- Closes the left side, seen from the front, of a drone's oval waist between two arms. It is a visible piece.
- Datum: the body's centre, x outward, y to the tail, z up from mid-height.
- The waist is an oval, 268 by 496 mm. Two deck plates, 3 mm smaller all round, have inner faces at z ±18 and outer faces at ±20.
- Arm blocks, 40 mm wide, stand at 45° on both sides.
- M3 screws clamp the body's upper and lower shells through the plates at (116, ±74) and (122, ±24), and pass this piece.
- A whip antenna's M6 bush, 11 mm long with a 3 mm nut inside, needs a flat seat at x 133, y -48, z -4.
- Two antenna leads, with plugs under 7 mm across, enter at y ±62, z -8.
- Outdoors; knocks on the whip.
- 100 a year.

A curved wall with posts and a flat antenna seat would need a mould with slides, and 100 a year won't pay for one. Sintered PA12 gives the shape in one piece, and paint finishes it.

The wall is 2 mm thick and 40 mm high, so it hides the edges of both plates. It stops 0.3 mm short of each arm block.

Four 8 mm posts stand where the shells' screws pass, tied to the wall by 2 mm ribs. The screws that hold the shells thus hold the band too. The posts are 35.6 mm high in a 36 mm gap and chamfered by 0.8 mm at both ends, so that the band slides in from the side.

At the whip the wall grows to a round pad, 14 mm across and 6 mm thick. That leaves 5 mm of the bush for the nut. Two 7 mm holes let the leads in with their plugs on.

The part in build123d (millimetres):

```python
"""Left band. Here x runs from the body's centre to the right, seen from the front, so the piece lies at negative x."""

from math import atan2, degrees, sqrt
from build123d import *

SHEET = 2
DECK = 18  # half the room between the plates
WAIST = DECK + SHEET
M3_CLEAR = 3.4
BODY_A, BODY_B = 134, 248  # half width and half length
BAND_WALL = 2
SEAM = 0.3
SIDE_BOSSES = [(116, -74), (122, -24), (122, 24), (116, 74)]
BAND_BOSS, BAND_PLAY, BAND_LEAD_IN = 8, 0.4, 0.8  # the bands slide in between the plates
WHIP_AT = (133, -48, -4)
BLOCK_W = 40
HELIX_Y = 70
HIGH = (Align.CENTER, Align.CENTER, Align.MAX)


def area(x, y, mode=Mode.ADD):
    with Locations((sum(x) / 2, sum(y) / 2)):
        Rectangle(abs(x[1] - x[0]), abs(y[1] - y[0]), mode=mode)


def bore(d, depth, lead_in=0):
    Cylinder(d / 2, depth, align=HIGH, mode=Mode.SUBTRACT)
    if lead_in:
        Cone(d / 2, d / 2 + lead_in, lead_in, align=HIGH, mode=Mode.SUBTRACT)


def facing(origin, normal):
    return Plane(origin, z_dir=normal).location


def turned(profile):
    """A round piece from its half section (radius, height)."""
    with BuildPart() as piece:
        with BuildSketch(Plane.XZ):
            Polygon(*profile, align=None)
        revolve(axis=Axis.Z)
    return piece.part


def rim_strip(toward, clear, inset, wide):
    """A strip along the waist's oval, between two arms and clear of their axes."""
    corner = clear * sqrt(2)
    with BuildSketch() as strip:
        with Locations(Location((0, 0), toward)):
            Polygon((corner, 0), (corner + BODY_B, -BODY_B), (corner + BODY_B, BODY_B), align=None)
        Ellipse(BODY_A - inset, BODY_B - inset, mode=Mode.INTERSECT)
        Ellipse(BODY_A - inset - wide, BODY_B - inset - wide, mode=Mode.SUBTRACT)
    return strip.sketch


def band(toward, bosses):
    """The stretch of the waist band between two arms, with the bosses that the cowl screws pass."""
    with BuildPart() as piece:
        extrude(rim_strip(toward, BLOCK_W / 2 + SEAM, 0, BAND_WALL), WAIST, both=True)
        with BuildSketch():
            for x, y in bosses:
                with Locations(Location((x, y), degrees(atan2(y / BODY_B ** 2, x / BODY_A ** 2)))):
                    area((0, 25), (-1, 1))
            Ellipse(BODY_A - 1, BODY_B - 1, mode=Mode.INTERSECT)
        extrude(amount=DECK - 2, both=True)
        r, top = BAND_BOSS / 2, DECK - BAND_PLAY
        with Locations(*bosses):
            add(turned([(0, -DECK), (r - BAND_LEAD_IN, -DECK), (r, BAND_LEAD_IN - DECK), (r, top - BAND_LEAD_IN), (r - BAND_LEAD_IN, top), (0, top)]))
            Cylinder(M3_CLEAR / 2 + 0.1, 2 * DECK, mode=Mode.SUBTRACT)
    return piece.part


WHIP_SEAT = 6
side = -1

x, y, z = WHIP_AT
with BuildPart() as piece:
    add(band(90 - 90 * side, [(side * bx, by) for bx, by in SIDE_BOSSES]))
    with Locations(facing((side * x, y, z), (side, 0, 0))):
        Cylinder(7, WHIP_SEAT, align=HIGH)
        bore(6.4, WHIP_SEAT)
    if side < 0:  # the helical antennas' leads
        with Locations(*[facing((-BODY_A, s * (HELIX_Y - 8), -8), (-1, 0, 0)) for s in (1, -1)]):
            bore(7, 10)

result = piece.part
```
